- Covers the inner side of a robot's lower leg, where a crank turns in an open room.
- Positions are from the knee axis: down, then forward or back.
- The crank's axis is at 107 down, 12 forward. Its room has a 37.5 mm radius and is open to the front. A pocket above it, 28 to 60 down, should be covered too.
- M3 threads in the leg: 46 down, 6 back; 149 down, 14 forward; 138 down, 18 back.
- A 20 mm rod eye cuts through the cover's plane in front. Its middle swings on a 44 mm radius round the crank's axis, from 40° above level to 24° below.
- The knee's fork arm, 25 mm in radius, turns in the same plane. With the knee fully folded, at 135°, the thigh's drum comes within 40.8 mm of the crank's axis, and a hollow of 8 mm radius in the arm's edge lies round the point 33.2 down, 2.1 back.
- A 7.5 mm cable is clipped on at 67 down, 10 forward, with an M3 screw.
- Only cable pull and handling load it. The same piece serves both legs, 100 a year.

With only a cable and hands to resist, a flat sheet is enough. I laser cut it from 2 mm 5052. Being flat, it turns over to fit the other leg.

The outline follows what moves past it. The front edge stands 33 mm ahead of the knee axis. At the upper end of its swing, the rod eye's rear edge comes back to 35.5 mm, which leaves 2.5 mm. The top edge lies 27 mm below the knee axis, 2 mm clear of the fork arm's round end. With the knee fully folded, the plate's upper rear corner, rounded to 4 mm, lies in the arm's hollow with only 1.1 mm to spare. At the rear the outline follows a 39.5 mm radius round the crank's axis and so covers the edge of the room. The folded thigh's drum stays 1.3 mm behind it, so this edge can't go further out.

Four 3.4 mm holes take the three fixing screws and the clip's screw. A 2 mm sheet is thin for an M3 thread, so the clip's hole is plain and its screw takes a nut behind.

CAD program (build123d, mm):

```python
"""Shank plate. Closes the crank's room on the inner side. Drawn flat, from the knee axis: x to the back, y up."""

import math
from build123d import *

CLEARANCE = {2: 2.4, 2.5: 2.9, 3: 3.4, 4: 4.5, 5: 5.5, 6: 6.6}  # ISO 273 medium
SHANK_PLATE = 2
SHANK_PLATE_SCREWS = [(6, -46), (-14, -149), (18, -138)]
SHANK_CLIP = (-10, -67, 80)  # the cable clip's screw in that plate, and the cable's lean to the back
PITCH_DRIVE = (-10, -12, -107)  # housing face of the ankle pitch drive
PITCH_WALL_R = 39.5  # with the knee folded it just clears the thigh's drum
CUT = Mode.SUBTRACT


def belt(*wheels, mode=Mode.ADD):
    """The outline that runs anticlockwise round circles (x, y, r); r is 0 at a corner and negative in a hollow."""
    runs = []
    for (ax, ay, ar), (bx, by, br) in zip(wheels, wheels[1:] + wheels[:1]):
        heading = math.atan2(by - ay, bx - ax) + math.asin((ar - br) / math.hypot(bx - ax, by - ay))
        out = Vector(math.sin(heading), -math.cos(heading))
        runs.append((Vector(ax, ay) + out * ar, Vector(bx, by) + out * br))
    edges = []
    for (start, end), (following, _) in zip(runs, runs[1:] + runs[:1]):
        edges.append(Edge.make_line(start, end))
        if (following - end).length > 1e-6:
            edges.append(Edge.make_tangent_arc(end, end - start, following))
    add(Face(Wire(edges)), mode=mode)


_, py, pz = PITCH_DRIVE
with BuildPart() as plate:
    with BuildSketch():
        belt((-25, -31, 4), (-30, -58, 3), (-30, -104, 3), (-21, -151, 4), (25, -151, 4), (py, pz, PITCH_WALL_R), (4, -31, 4))
        with Locations(*SHANK_PLATE_SCREWS, SHANK_CLIP[:2]):
            Circle(CLEARANCE[3] / 2, mode=CUT)
    extrude(amount=SHANK_PLATE)

result = plate.part
```
